Two straps hold down the batteries, and an upright M10 rod pulls on each strap end. I need the anchor for the foot of that rod, fixed to the chassis rail beside it.

Datum is the rod's axis. The rail's upright face is 24 mm outboard of it and flat over a height of 70 mm. The battery tray's side wall is 27 mm inboard. The rod has a nut above and a nut below your part, and should be able to shift slightly to line up with the strap.

Tightening the strap pulls the rod up with 450 N; with jolts on rough ground, allow 1 kN. It gets wet and muddy. Four go on each machine, 240 a year.

A flat tongue that stands out from the rail is enough, laser-cut from 6 mm S235 and welded on edge to the rail's face.

The load bends it at the weld: 1 kN × 24 mm = 24 N m. At 40 mm wide the section is 40 × 6² / 6 = 240 mm³, so the stress is 100 MPa. In 4 mm plate it would be 225 MPa, almost at yield.

The inboard end is a half circle of 20 mm radius about the rod. It leaves 7 mm to the tray and 14.5 mm of metal round the hole. The hole is 11 mm, so the M10 rod can shift by half a millimetre before its two nuts clamp it. No thread is needed in the lug, so a damaged rod is simply replaced.

The part in build123d (millimetres):

```python
"""Tie lug."""

from build123d import *

GAUGE = 818
TRACK_X = GAUGE / 2
PLATE = 6
RAIL_W = 40
RAIL_OFFSET = 70
HULL_X = TRACK_X - RAIL_OFFSET - RAIL_W / 2  # inner face of an inner rail
M10_CLEAR = 11
TIE_X = 295
TIE_LUG_W = 40

with BuildPart() as lug:
    with BuildSketch():
        Circle(TIE_LUG_W / 2)
        Rectangle(HULL_X - TIE_X, TIE_LUG_W, align=(Align.MIN, Align.CENTER))
        Circle(M10_CLEAR / 2, mode=Mode.SUBTRACT)
    extrude(amount=PLATE)

result = lug.part
```
